This part holds the waist reducer of a small robot arm in its cast base, and 300 are needed a year. Heights are from the base's top face, which has a 108 mm bore, eight M6 threads on 138 mm and a 4 mm dowel at (68, 13): the reducer is 86 mm across, its fixed face looks down at −16 with twelve M4 threads on 78 mm and a 4 mm pin between two of them, its output face lies at +32, and below it come a 50 × 4 mm shaft seal from −27.5, a 47 × 7 mm bearing from −32.5 with a 1.5 mm spring under it, and a pulley from −44. The arm turns above +30 and brings a stop pin, its tip at +21, round at radius 78 mm against an M8 buffer with a 16 mm stud; the joint gives 127 N m and tilts with up to 125 N m. At full speed the stop pin halts the arm by bending, and presses on the buffer with 11 kN. With the arm at zero, a 4 mm pin drops through it into the ring at (−42, −60).

The reducer's fixed face lies 16 mm below the base's top, so the ring is a cup hung from a flange. The flange is 172 mm across and 20 mm thick, enough for the buffer's 16 mm stud. The cup fits the 108 mm bore with 0.15 mm of play and has a wall of about 11 mm round the reducer.

Twelve M4 screws pass the cup's 10 mm floor. Eight M6 heads are sunk 7 mm into the flange. With 10 kN each, friction holds 8 × 10,000 × 0.15 × 0.069 = 828 N m against the drive's 127. The stop's blow at full speed puts 11,000 × 0.078 = 858 N m on the ring. The base's dowel takes the 30 N m that friction lacks: 0.43 kN at its radius of 69 mm, or 35 MPa of shear.

A 58 mm hub carries seal, spring and bearing and ends 1 mm above the pulley. The bearing's seat is 0.02 mm over size, so the spring can push its outer ring.

Eight M8 threads at 45° let the user add stops and so narrow the arm's range. The first buffer, at (78, 0), must stay: moved by one thread, it would let the arm turn 45° further on one side and overtwist its cables. The ring is turned from 6061, which keeps seats and reducer bore concentric, then drilled.

The part in CadQuery (millimetres):

```python
"""Waist ring, drawn upside down: z = 0 is the reducer's fixed face, 16 below the base's top, and z points down, so y is reversed too. J1 is the waist joint."""

import cadquery as cq

CLEAR = {4: 4.5, 6: 6.6}
COUNTERBORE = {6: 11}
LEAD = 0.5  # lead-in of seats and spigots
SLIP, EASY = 0.04, 0.15  # play on the diameter: SLIP is added to the reducer's bore, EASY is taken off the cup
SLIDING = 0.02
WAIST_Z = 122  # top of the waist ring

# Size 25 reducer and its cartridge
OD, LENGTH = 86, 48
CASE_BC, CASE_N, CASE_M = 78, 12, 4
SEAL, PIN_D = 50, 4
FLOOR, HUB = 10, 58
BEARING_Z, END = 3.5, 14
BEARING_OD, BEARING_WIDE = 47, 7  # 6807
SPRING_FITTED = 1.5

J1_REACH = 13
SEAL_T = 4
OUT_PILOT = 2
BUFFER_M = 8
ZERO_PIN = 4  # with the arm at zero a pin of this size drops through it into a reamed hole in the ring
RING_D, RING_T, RING_COLLAR, RING_CUP, RING_BC = 172, 20, 104, 108, 138
RING_PIN, RING_ZERO = (68, 13), (-42, -60)
STOP_R, STOPS = 78, 8  # the further threads let the user narrow J1's range
SHOULDER_BOTTOM = 10

top = SHOULDER_BOTTOM + OUT_PILOT - LENGTH
J1_CASE_Z = WAIST_Z + top
bottom, rim = top - 8, top + RING_T
case_r, collar_r, ring_r = (OD + SLIP) / 2, RING_COLLAR / 2, RING_D / 2
cup, hub_r = (RING_CUP - EASY) / 2, HUB / 2

# The inside of the hub: a lip, the sliding seat of wave spring and bearing, and a wider bore for the seal and as relief
end = END + J1_REACH
face = BEARING_Z + J1_REACH
stop = face + BEARING_WIDE + SPRING_FITTED
lip, seat = BEARING_OD / 2 - 2, (BEARING_OD + SLIDING) / 2
seal_z, seal_r = face - 1 - SEAL_T, SEAL / 2
seal_top = seal_z + SEAL_T

ring = (
    cq.Workplane("XZ")
    .polyline([
        (case_r, 0), (case_r, bottom + LEAD), (case_r + LEAD, bottom),
        (collar_r - LEAD, bottom), (collar_r, bottom + LEAD), (collar_r, top),
        (ring_r - 1, top), (ring_r, top + 1), (ring_r, rim - LEAD), (ring_r - LEAD, rim),
        (cup, rim), (cup, FLOOR - 1), (cup - 1, FLOOR),
        (hub_r, FLOOR), (hub_r, end - LEAD), (hub_r - LEAD, end),
        (lip, end), (lip, stop), (seat, stop),
        (seat, seal_top + LEAD), (seat + LEAD, seal_top), (seal_r, seal_top),
        (seal_r, seal_z - 1), (seal_r + 0.6, seal_z - 3), (seal_r + 0.6, 0),
    ])
    .close()
    .revolve(360, (0, 0), (0, 1))
)

# Screws and pin of the reducer's case
case_face = cq.Workplane("XY", origin=(0, 0, FLOOR))
ring = (
    ring.copyWorkplane(case_face)
    .polarArray(CASE_BC / 2, 0, 360, CASE_N)
    .hole(CLEAR[CASE_M])
    .copyWorkplane(case_face)
    .polarArray(CASE_BC / 2, 180 / CASE_N, 360, 1)
    .hole(PIN_D)
)

# Screws, stop threads and pins of the flange
ring_face = cq.Workplane(cq.Plane(origin=(0, 0, top), xDir=(1, 0, 0), normal=(0, 0, -1)))
ring = (
    ring.copyWorkplane(ring_face)
    .polarArray(RING_BC / 2, 22.5, 360, 8)
    .cboreHole(CLEAR[6], COUNTERBORE[6], 7)
    .copyWorkplane(ring_face)
    .polarArray(STOP_R, 0, 360, STOPS)
    .hole(BUFFER_M)
    .copyWorkplane(ring_face)
    .pushPoints([RING_PIN])
    .hole(PIN_D)
    .copyWorkplane(ring_face)
    .pushPoints([RING_ZERO])
    .hole(ZERO_PIN)
)

result = ring
```
